We need a cover for the open end of a steel journal at the elbow of a palletizing arm. The journal is 60 mm in diameter and stands 1 mm proud of the cast ear around it, whose flat face is about 100 mm across. The journal's end has a 40 mm bore, 29 mm deep. An M20 cap screw sits at the bottom of it, and its head takes up 20 mm of that depth.

The cover keeps dust and hose water off the screw and hides the gap round the journal. It carries no load and doesn't move against the journal. A fitter must be able to take it off to reach the screw, and there are no tapped holes to use. It stays within the ear's flat. 400 a year.

With no threads to use, the cap has to hold itself in the 40 mm bore, and an O-ring does the holding and the sealing together. The screw head leaves 9 mm of depth, so the spigot is 8 mm long: a 4 mm land of 39.85 mm that guides it in, then a 4 mm groove.

The groove is 35.2 mm in diameter. That leaves 2.4 mm for a 3 mm cord, a squeeze of 20%, enough to seal and grip while the cap can still be prised out.

The flange is 90 mm across and 5 mm thick. It rests on the journal's end and reaches 15 mm past it all round, so it covers the gap and stays inside the edge of the ear's flat. Every free corner has a 0.6 mm chamfer, which also leads the land into the bore.

All of it is round, so I turn it from 6061 bar and paint it, with the spigot masked: the land has only 0.075 mm of play a side, and a coat of 0.06 to 0.08 mm would use it up. Nothing loads it, so aluminium is ample.

The part in FreeCAD (millimetres):

```python
"""Elbow cap."""

import FreeCAD as App
import Part
from FreeCAD import Vector

LEAD_IN = 0.6  # chamfer of bores, spigots and shaft ends

O_RING_CORD, O_RING_DEPTH = 3, 2.4  # the ring's cord, and the room left for it between groove and bore


def length_of(steps):
    return sum(length for _, length in steps)


def ringed(bore, land=3, play=0.15):
    """The steps of a spigot that an O-ring seals and holds in its bore."""
    return (bore - play, land), (bore - 2 * O_RING_DEPTH, O_RING_CORD + 1)


FAR_JOURNAL_BORE = 40
ELBOW_CAP = (*ringed(FAR_JOURNAL_BORE, 4), (90, 5))  # (diameter, length) of each step from z = 0 up


def contour(steps):
    """The (r, z) line of turned steps, with a chamfer on each free corner."""
    points, z = [], 0
    for k, (d, length) in enumerate(steps):
        rise = [(d - steps[n][0]) / 2 if 0 <= n < len(steps) else d / 2 for n in (k - 1, k + 1)]
        first, last = (LEAD_IN if step > LEAD_IN else 0 for step in rise)
        r, back = d / 2, d / 2 - LEAD_IN
        points += [(back, z), (r, z + first)] if first else [(r, z)]
        z += length
        points += [(r, z - last), (back, z)] if last else [(r, z)]
    return points


length = length_of(ELBOW_CAP)
points = [Vector(r, 0, z) for r, z in contour(ELBOW_CAP) + [(0, length), (0, 0)]]
profile = Part.Face(Part.makePolygon(points + points[:1]))

result = profile.revolve(Vector(0, 0, 0), Vector(0, 0, 1), 360)
Part.show(result)
```
